The closed load body of a wooden display truck needs a floor that ties its thin walls to the chassis. The chassis top is flat and 52 mm wide, and runs down the middle. The body's end walls are 96 mm apart inside; the side walls are 88 mm apart, each with a rebate 2 mm deep and 4.4 mm high at its lower edge. Midway between the ends, an axle lies 16 mm below the chassis top. Its wheels are 50 mm across, with inner faces 70 mm apart, and can shift 0.5 mm sideways; they rise through the floor and mustn't touch it. A hand may load one side wall with 30 N. We need 500 a year, for indoor use.

The walls fix the outline at 92 x 96 mm, and the rebates take 4 mm plywood with 0.4 mm to spare for a thick sheet. Plywood keeps its size through the seasons, so it won't push the side walls apart.

At the floor's underside the wheel is 38.4 mm long. I cut wells 46 mm long and 14 mm deep into both edges, with 4 mm corners for the router. That leaves 3.8 mm at each end of the wheel and 3 mm beside it, or 2.5 mm when the axle has shifted.

The wells leave 50 mm of floor to reach each side wall. With 30 N on one wall, the moment at the well's edge is 30 x 14 = 420 Nmm, about 3 MPa.

CAD program (FreeCAD, mm):

```python
"""Body floor."""

import FreeCAD as App
import Part
from FreeCAD import Vector

WIDTH, LENGTH = 102, 254
PANEL = 4
HOUSED = 2  # depth of the grooves and rebates in plywood
WHEEL_W = 16
WHEEL_X = WIDTH / 2 - WHEEL_W
BODY_Y, BODY_W = 142, 96
BODY_L = LENGTH - BODY_Y
END_SETBACK = 4  # the ends stand this far inside the sides
END_W = BODY_W - 2 * (PANEL - HOUSED)
FLOOR_L = BODY_L - 2 * (END_SETBACK + PANEL)
WELL_L = 46
WELL_GAP = 3
WELL_R = 4

well = END_W / 2 - WHEEL_X + WELL_GAP
wells = []
for x in (-END_W / 2, END_W / 2):
    box = Part.makeBox(2 * well, WELL_L, PANEL, Vector(x - well, -WELL_L / 2, 0))
    upright = [e for e in box.Edges if abs(e.tangentAt(e.FirstParameter).z) > 0.9]
    wells.append(box.makeFillet(WELL_R, upright))

floor = Part.makeBox(END_W, FLOOR_L, PANEL, Vector(-END_W / 2, -FLOOR_L / 2, 0))
floor = floor.cut(wells)

result = floor
Part.show(result)
```
